A small solenoid needs a tube that guides its plunger and insulates it from the live winding. Measure from the inner face of the yoke's first leg, along the axis.

A fixed steel core, 5.2 mm across, fills the first 4 mm. The plunger is 4.5 mm across and 11 mm long. It rests 2.5 mm beyond the core, is pulled in against it on a short circuit, and is thrown back by a 0.95 N spring; the tube has to stop it there. The winding's bore is 7.0 mm. The yoke's second leg, between 14 and 15 mm, has a 7.0 mm hole that the tube is pushed through during assembly. A case rib stands at 18.55 mm and keeps the tube from backing out.

The winding gets hot under overload, so the part must hold its size and resist flame. We use two million a year.

Stiffness in a thin wall, heat and insulation lead to glass-filled PBT V0, injection moulded over a single core pin.

The outside is 6.9 mm and tapers by 0.36 mm towards the far end. It slides through the yoke and winding with its open end leading. There are no flanges; one at the open end couldn't pass the 7.0 mm hole.

Inside, the first 4 mm are bored 5.35 mm for the core, with a wall just under 0.8 mm. Beyond that the bore steps down to guide the plunger: 4.94 mm at the step, narrowing to 4.7 mm at the far end. The taper lets the core pin draw out, and the plunger keeps at least 0.1 mm of play a side.

The far end is closed by a 1 mm wall. Its inner face lies at 4 + 2.5 + 11 = 17.5 mm, so it stops the returning plunger exactly at its 2.5 mm gap. The whole tube is 18.5 mm long and rests against the case rib.

The model, in CadQuery:

```python
"""Bobbin."""

import cadquery as cq

PLAY = 0.2
FIT = 0.15
STROKE = 2.5
BOBBIN_D = 6.9
BOBBIN_L = 18.5
CORE_D = 5.2
CORE_L = 4
PLUNGER_D = 4.5
PLUNGER_L = 11

r, bore, guide, deep = BOBBIN_D / 2, (CORE_D + FIT) / 2, (PLUNGER_D + PLAY) / 2, CORE_L + STROKE + PLUNGER_L

result = (
    cq.Workplane("XZ")
    .polyline([
        (bore, 0),
        (r, 0),
        (r - 0.18, BOBBIN_L),
        (0, BOBBIN_L),
        (0, deep),
        (guide, deep),
        (guide + 0.12, CORE_L),
        (bore, CORE_L),
    ])
    .close()
    .revolve(360, (0, 0, 0), (0, 1, 0))
)
```
